Behind the left side cover of a floor robot, something must back the cover's lower edge against a 100 N push from a foot and hold the 8 mm press-in ball plunger that latches it. Measured in mm with x to the rear, y to the right and z up from the floor, it hangs from the chassis underside at z 174.2, which has M5 threads at (51, −165) and (51, −204); the cover's inner face is at about y −240, and the plunger sits at y −229, z 57, pointing forward from x 69.5. It has to pass a turning tyre, 140 across, centred at x 121, z 70 and spanning y −159 to −199, and a brush deck that reaches x 56 and rises to z 125; the place is wet, and 2,000 are needed a year.

The push comes along y, so the hanging plate stands square to the cover and takes it edge-on. One fold at the top makes the flange for the two screws. It is laser-cut from 3.04 mm S235, bent and powder coated against the wet.

The plate steps outward above the tyre and comes down outside it. Its inner edge is at y −206 where the tyre ends at −199, so 7 mm stays free. The flange works hardest: the push pulls 100 × 117 / 47 = 250 N at the outer screw, 20 mm from the plate, which gives 250 × 20 / (27 × 3.04² / 6) = 120 MPa, half of yield.

At the foot the plate widens to a straight edge at y −239.5, just behind the cover, and leaves room for the plunger's hole, which is reamed to 8 mm for the press fit.

The model, in build123d:

```python
"""Left stay."""

import math
from build123d import *

PLATE = 3.04
THICK = 4.76
FLOOR_Z = 179
CHASSIS_Z = FLOOR_Z - THICK
STAY_X = 69.5
STAY_Y = 239.5
STAY_LOCK = (229, 57)
STAY_SCREWS = ((51, 165), (51, 204))
CATCH_D = 8


def slope(degrees):
    return math.tan(math.radians(degrees))


def pin(at, way, d, length, draft=0):
    """A round solid from a point along a direction, narrowing by its draft."""
    plane = Plane(origin=at, z_dir=way)
    return Solid.make_cone(d / 2, d / 2 - length * slope(draft), length, plane) if draft else Solid.make_cylinder(d / 2, length, plane)


def figure(points):
    """A flat face through (u, v) or (u, v, corner radius)."""
    face = Face(Wire.make_polygon([(p[0], p[1], 0) for p in points]))
    for p in points:
        if len(p) > 2 and p[2]:
            face = face.fillet_2d(p[2], [face.vertices().sort_by_distance((p[0], p[1], 0))[0]])
    return face


def prism(points, axis, start, end):
    """A figure drawn square to an axis (X: y, z; Y: x, z; Z: x, y) and extruded along it."""
    plane, way = {"X": (Plane.YZ, Vector(1, 0, 0)), "Y": (Plane.XZ, Vector(0, 1, 0)), "Z": (Plane.XY, Vector(0, 0, 1))}[axis]
    return Solid.extrude(Pos(way * start) * (plane * (points if isinstance(points, Face) else figure(points))), way * (end - start))


def bent(points, t, axis, start, end, radius=0):
    """Sheet of thickness t, folded square at each inner point; it lies to the left of the line."""
    ways = [(Vector(*b) - Vector(*a)).normalized() for a, b in zip(points, points[1:])]
    near, far, r = [], [], radius or t
    for p, before, after in zip(points, ways[:1] + ways, ways + ways[-1:]):
        turn, across = round(before.cross(after).Z), (before + after if before != after else after) * t
        near.append((*p, {0: 0, 1: r + t, -1: r}[turn]))
        far.append((p[0] - across.Y, p[1] + across.X, {0: 0, 1: r, -1: r + t}[turn]))
    return prism(near + far[::-1], axis, start, end)


def bores(points, axis, d, start=-700, end=700):
    """Holes along an axis, at points that are given as for a prism."""
    place = {"X": lambda u, v: (start, u, v), "Y": lambda u, v: (u, start, v), "Z": lambda u, v: (u, v, start)}[axis]
    cut(*(pin(place(*p[:2]), getattr(Axis, axis).direction, d, end - start) for p in points))


def cut(*solids):
    add(list(solids), mode=Mode.SUBTRACT)


def make_right_stay():
    """The right-hand twin, mirrored below into the left stay. It passes over the tyre and down outside it; its edge backs the cover, and its ball plunger latches the cover."""
    (x, inner), (_, outer), (y, z) = *STAY_SCREWS, STAY_LOCK
    knee = CHASSIS_Z - 20
    with BuildPart() as part:
        add(bent([(STAY_X + PLATE, knee), (STAY_X + PLATE, CHASSIS_Z), (x - 8, CHASSIS_Z)], PLATE, "Y", inner - 8, outer + 8))
        add(prism([(inner - 8, knee), (outer + 2, 122), (y - 12, z - 10, 5), (STAY_Y, z - 10, 3), (STAY_Y, z + 14), (outer + 22, 122), (outer + 8, knee)], "X", STAY_X, STAY_X + PLATE))
        bores(STAY_SCREWS, "Z", 5.5)
        bores([STAY_LOCK], "X", CATCH_D)
    return part.part


with BuildPart() as part:
    add(make_right_stay())
    mirror(about=Plane.XZ, mode=Mode.REPLACE)

result = part.part
```
